Suction air must cross a robot's wrist joint along the joint's own axis. We need the duct for it, 80 a year.

Measure from the wrist centre outward along the axis.
- The inner end is held in a 10.1 mm bore that opens at 15 mm and ends on a shoulder at 5 mm; the air goes on through it.
- From 18 to 109 mm a hollow drive shaft with an 11 mm bore spins round it at up to 5,000 rpm. The shaft has ball bearings of its own; a lined bush in its outer end, 10.08 mm inside, steadies the duct.
- At 110 mm begins a push-in fitting for 10 mm tube, which seals on the outside with a rubber ring and takes 9 mm.
- A cover lies at 127 mm.

Pressure is 0.4 bar below atmosphere. The air brings cardboard dust and damp. As much bore as possible, please.

Fitting, bush and bore all ask for 10 mm outside, so only the wall is left to choose. I take 1 mm. That leaves an 8 mm bore, and 0.4 bar is nothing to such a tube.

Stainless 304 needs no coating, which could flake into the air or spoil the fit in the bush. Damp air doesn't rust it.

The length is 114 mm, from the bore's shoulder at 5 mm to 119 mm, so it fills the fitting's 9 mm and stops 8 mm short of the cover. Ten millimetres sit in the bonded joint. Between joint and bush, the spinning shaft keeps a gap of 0.5 mm.

The last 2 mm of the outer end taper at 15°, so the pipe slides through the rubber ring without cutting it. It is turned and then tumbled.

The part in FreeCAD (millimetres):

```python
"""Pitch pipe. z runs outward from its inner end, which lies 5 mm from the wrist centre."""

import math
import FreeCAD as App
import Part
from FreeCAD import Vector

PIPE = 10
J5_PIPE = 114
PIPE_TAPER = 2


def pipe(length):
    """Its outer end is tapered at 15 degrees, to pass a seal without cutting it (ISO 3601-2)."""
    r = PIPE / 2
    tip = round(r - PIPE_TAPER * math.tan(math.radians(15)), 2)
    body = Part.makeCylinder(r, length - PIPE_TAPER)
    taper = Part.makeCone(r, tip, PIPE_TAPER, Vector(0, 0, length - PIPE_TAPER))
    bore = Part.makeCylinder(r - 1, length)
    return body.fuse(taper).cut(bore).removeSplitter()


result = pipe(J5_PIPE)
Part.show(result)
```
